A piezo stack must never go into tension, so a disc spring squeezes it through a central stem. This part sets and keeps the spring's load. Datum: the face that meets the spring.

- Stem: beryllium copper, M4 × 0.5, threaded over its last 3.1 mm; its end is 2.55 mm from the datum. It is hollow, and light passes through it
- Disc spring: Ø8 outside, Ø4.2 bore, bearing on this part at its inner rim
- Load: 130 N warm, 155 N at 4 K, reached after 0.15 mm of travel
- Access only from the stem's end; in service a Ø9 bore surrounds this part
- Optics begin 3.3 mm from the datum
- Must not turn in service, under 200 fast pulses a second
- Vacuum, no grease, non-magnetic; 360 a year

With access from one end only, the fitter needs a face drive rather than flats. I make a plain round nut in titanium, turned and threaded M4 × 0.5, with a slot milled across its outer face.

The Ø7 outside leaves 1 mm all round in the Ø9 bore and gives the spring's inner rim a broad seat. The height is 2.4 mm, so the stem ends 0.15 mm proud and the optics are still 0.9 mm away.

The slot is 1 mm wide and 0.6 mm deep. The stem fills its middle, so the driver is forked. Below the slot 1.8 mm of full thread remains: 155 / (π × 4 × 1.8) = 7 MPa in shear.

The 0.5 mm pitch makes 0.15 mm of travel about 110° of turn, easy to set by eye. A drop of low-outgassing epoxy then locks the thread.

CAD program (build123d, mm):

```python
"""Preload nut. Turned 110 degrees past touch to load the disc spring, then locked with a drop of epoxy."""

from build123d import *

STEM_D = 4
NUT_D, NUT_H, NUT_SLOT_W, NUT_SLOT_H = 7, 2.4, 1, 0.6
ON_FLOOR = (Align.CENTER, Align.CENTER, Align.MIN)
HANGING = (Align.CENTER, Align.CENTER, Align.MAX)

with BuildPart() as nut:
    Cylinder(NUT_D / 2, NUT_H, align=ON_FLOOR)
    Hole(STEM_D / 2)
    with Locations((0, 0, NUT_H)):
        Box(NUT_D, NUT_SLOT_W, NUT_SLOT_H, align=HANGING, mode=Mode.SUBTRACT)

result = nut.part
```
